- Holds two plastic pipes down on a cradle inside a flooded hull.
- Datum: the plane of both pipe axes, on the hull's centreline. Pipe A is 114.3 mm in diameter at x -47; pipe B is 88.9 mm at x +62.
- The cradle carries the lower halves. It is 12 mm thick, its top lies 0.5 mm under the datum, and it has upright M4 threads at x ±112.5. Beyond x ±122 it rises in two horns, to 42 mm over the datum.
- Room: 16 mm along the pipes, between foam blocks; the cover's inside is 78 mm over the datum above pipe A.
- Load: both pipes with contents weigh 5.3 kg in air. Turned over and set down hard (2 g), they pull 104 N on the two yokes. Their weight lies forward of the middle, so the fore yoke takes about 64 N of it.
- Always wet with sea water. 4 pieces a year.

The shape is one flat outline, so it is routed from 12 mm PVC sheet, which doesn't corrode and matches the cradle's thickness. That leaves 2 mm on each side in the 16 mm gap.

Its two arches have the pipes' own diameters. The underside stops 0.5 mm over the datum, so a 1 mm gap to the cradle remains and the screws clamp the pipes before the halves meet. A band of 12 mm goes over pipe A and ends 69 mm up, under the cover.

The feet reach x ±118, 4 mm short of the cradle's horns. Beside pipe B that leaves 3.8 mm between the pipe and the 4.5 mm screw hole. The feet are 33.5 mm high, with flat tops for the screw heads, and the holes are drilled edgewise. Each screw of the fore yoke carries about 32 N. Inside corners have the cutter's 4 mm radius.

CAD program (FreeCAD, mm):

```python
"""Yoke. Its y points up, from 68 mm under the datum."""

import math
import FreeCAD as App
import Part
from FreeCAD import Vector

CASE_Z = 68
HOUSING = dict(x=-47, d=114.3)
BATTERY = dict(x=62, d=88.9)
CRADLE_T = 12
SPLIT = 1
CORNER = 4
YOKE_HALF, YOKE_TOP, YOKE_BAND, YOKE_SCREW_X = 118, 102, 12, 112.5


def sunk(part, places, d, depth, proud=0):
    """Holes that go down from each place."""
    return part.cut([
        Part.makeCylinder(d / 2, depth + proud, place + Vector(0, proud, 0), Vector(0, -1, 0))
        for place in places
    ])


def arc(centre, start, end):
    """The shorter arc from start to end."""
    middle = (start - centre) + (end - centre)
    middle.normalize()
    return Part.Arc(start, centre + middle * (start - centre).Length, end).toShape()


def round_off(case, side, y, radius):
    """Gives a routed outline's inside corners the cutter's radius.

    Returns the corner's end on the case's band, its centre and its end on the flat at y.
    """
    band = case["d"] / 2 + YOKE_BAND
    middle = Vector(case["x"], CASE_Z, -CRADLE_T / 2)
    rise = y + radius - CASE_Z
    run = math.sqrt((band + radius) ** 2 - rise ** 2)
    centre = middle + Vector(side * run, rise, 0)
    on_band = middle + (centre - middle) * (band / (band + radius))
    return on_band, centre, centre - Vector(0, radius, 0)


YOKE_SCREWS = [Vector(side * YOKE_SCREW_X, YOKE_TOP, 0) for side in (1, -1)]


def yoke_outline():
    z = -CRADLE_T / 2
    bottom = CASE_Z + SPLIT / 2
    bridge = CASE_Z + BATTERY["d"] / 2 + YOKE_BAND
    housing = Vector(HOUSING["x"], CASE_Z, z)
    battery = Vector(BATTERY["x"], CASE_Z, z)
    battery_top = Vector(BATTERY["x"], bridge, z)

    left_band, left_centre, left_flat = round_off(HOUSING, -1, YOKE_TOP, CORNER)
    mid_band, mid_centre, mid_flat = round_off(HOUSING, 1, bridge, CORNER)
    right_band, right_centre, right_flat = round_off(BATTERY, 1, YOKE_TOP, CORNER)

    ends = Part.makePolygon([
        right_flat,
        Vector(YOKE_HALF, YOKE_TOP, z),
        Vector(YOKE_HALF, bottom, z),
        Vector(-YOKE_HALF, bottom, z),
        Vector(-YOKE_HALF, YOKE_TOP, z),
        left_flat,
    ])
    edges = ends.Edges + [
        arc(left_centre, left_flat, left_band),
        arc(housing, left_band, mid_band),
        arc(mid_centre, mid_band, mid_flat),
        Part.LineSegment(mid_flat, battery_top).toShape(),
        arc(battery, battery_top, right_band),
        arc(right_centre, right_band, right_flat),
    ]
    return Part.Face(Part.Wire(edges))


yoke = yoke_outline().extrude(Vector(0, 0, CRADLE_T))
yoke = yoke.cut([
    Part.makeCylinder(case["d"] / 2, CRADLE_T + 2, Vector(case["x"], CASE_Z, -CRADLE_T / 2 - 1))
    for case in (HOUSING, BATTERY)
])
yoke = sunk(yoke, YOKE_SCREWS, 4.5, 40, 2)

result = yoke
Part.show(result)
```
